This shaft carries the ring chuck of a desktop engraver and is turned by a stepper behind it. Positions run from the housing's front face, forward positive.

- Two flanged ball bearings, 20 x 32 x 7, lie at −7 to 0 and −17 to −10, with a 3 mm spacer between the inner rings. An M20 x 1 nut, 4.5 mm thick, draws them together from behind. The front inner ring is 23.8 mm outside.
- The motor drives through an Oldham coupling of 15 mm diameter that lies from −9 to +7. Its front hub, from +1 to +7, belongs to your shaft; the rest needs room to shift by up to 0.4 mm.
- The chuck is 20 mm thick. Its M14 x 1 thread is 13 mm deep, and its jaws slide across from 14 mm on. Its back face must run true at +10.

Torque reaches 0.55 N m. The tool presses with 17 N, 60 mm ahead of the face. Hand sweat and metal dust get at the front. 400 a year, one per machine.

The coupling lies inside the bearings, so the shaft has to be hollow at the back and solid at the nose. I turn it from stainless 303, which stands sweat without a coating that would upset the fits.

The bearings fix the outside at 20 mm. A 16 mm bore leaves the 15 mm coupling 0.5 mm all round and a 2 mm wall. The bore runs on to +1.2 with a square end, because the coupling's 14.6 mm disc turns up to +1. If the bore narrowed to the hub's socket by then, it would leave the disc 0.25 mm instead of the 0.4 mm it needs. At the front bearing, 17 N x 60 mm on that tube is only about 2 MPa. At the end of the bore, a 15.1 mm socket takes the front hub, bonded in with retaining compound. It runs from +1.2 to +7. Socket and journal are turned in one chucking, so they run true to each other. The face at +10 and the nose are then turned with the journal held in a true collet, so that the chuck runs true to the bearings.

A shoulder of 23.5 mm touches the inner ring only. Ahead of it a 33 mm flange gives the chuck a broad face at +10. The M14 x 1 nose follows, 12 mm long, with a 2 mm relief at its root so that the chuck screws home. A 4 mm hole, 6 mm deep into the flange's rim at +5, takes a tommy bar that holds the shaft while the chuck is screwed on or off. Without it only the motor would hold the shaft. That gives way at 0.55 N m, so the same torque in reverse could loosen the chuck. With the bar the chuck is tightened to about 2 N m. The tail carries the M20 x 1 thread and ends flush with the nut at −21.5.

The model, in build123d:

```python
"""Rotary spindle. Hollow for the Oldham coupling, whose far hub is bonded into it with retaining compound"""

from build123d import *

DOWN = (0, 0, -1)
LEFT = (-1, 0, 0)
RIGHT = (1, 0, 0)
BACK = (0, 1, 0)
LEAD_IN = 0.4
B6804 = (20, 32, 7)
OLDHAM_D = 15
OLDHAM_HUB = 6
OLDHAM_DISC = 4
MOTOR_FACE = -42
A_BEARINGS, A_FLANGE, A_NOSE = (-66, -49), (33, 10), (14, 12)  # chuck nose M14 x 1
A_SHOULDER = 23.5
A_BAR_HOLE, A_BAR_Z = (4, 6), 5  # diameter and depth; takes a tommy bar while the chuck is screwed on or off
A_SHAFT_L = 21


def seat(point, way, across=None):
    """A place whose z points along way."""
    return Location(Plane(point, x_dir=across or (BACK if abs(way[0]) == 1 else RIGHT), z_dir=way))


def outline(corners, mode=Mode.ADD):
    """A polygon in the open sketch; a third number rounds that corner."""
    with BuildSketch() as shape:
        Polygon(*[c[:2] for c in corners], align=None)
        for x, y, radius in (c for c in corners if len(c) > 2):
            fillet(shape.vertices().sort_by_distance((x, y, 0))[0], radius)
    add(shape.sketch, mode=mode)


def turned(profile, places=(Location(),), mode=Mode.ADD):
    """Revolves corners (diameter, height) about z, at each place."""
    with BuildPart() as solid:
        with BuildSketch(Plane.XZ):
            outline([(c[0] / 2, *c[1:]) for c in profile])
        revolve(axis=Axis.Z)
    with Locations(*places):
        add(solid.part, mode=mode)


A_MOTOR = seat((MOTOR_FACE, 0, 0), LEFT, DOWN)
A_HUBS = [A_MOTOR * Pos(0, 0, A_SHAFT_L - OLDHAM_HUB), A_MOTOR * Pos(0, 0, A_SHAFT_L + OLDHAM_DISC + OLDHAM_HUB) * Rot(180, 0, 90)]
A_TAIL, A_SOCKET_FLOOR = A_BEARINGS[0] - MOTOR_FACE + 2.5, A_BEARINGS[0] - A_HUBS[1].position.X

(flange, face), (nose, reach), d = A_FLANGE, A_NOSE, B6804[0]
room, socket, mouth = OLDHAM_D + 1, OLDHAM_D + 0.1, A_SOCKET_FLOOR - OLDHAM_HUB + 0.2  # the wide bore ends just past the coupling's disc
bar, depth = A_BAR_HOLE
with BuildPart() as spindle:
    turned([(0, A_SOCKET_FLOOR), (socket, A_SOCKET_FLOOR), (socket, mouth), (room, mouth), (room, A_TAIL + LEAD_IN), (room + 2 * LEAD_IN, A_TAIL),
            (d - 1.2, A_TAIL), (d, A_TAIL + 0.6), (d, 0), (A_SHOULDER, 0), (A_SHOULDER, 0.5), (flange, 0.5), (flange, 4.5), (flange - 2, 4.5), (flange - 2, 6), (flange, 6),
            (flange, face), (nose - 1.6, face), (nose - 1.6, face + 2), (nose, face + 2), (nose, face + reach - 0.6), (nose - 1.2, face + reach), (0, face + reach)])
    turned([(0, 0), (bar, 0), (bar, -depth), (0, -depth - 0.3 * bar)], [seat((flange / 2, 0, A_BAR_Z), RIGHT)], Mode.SUBTRACT)

result = spindle.part
```
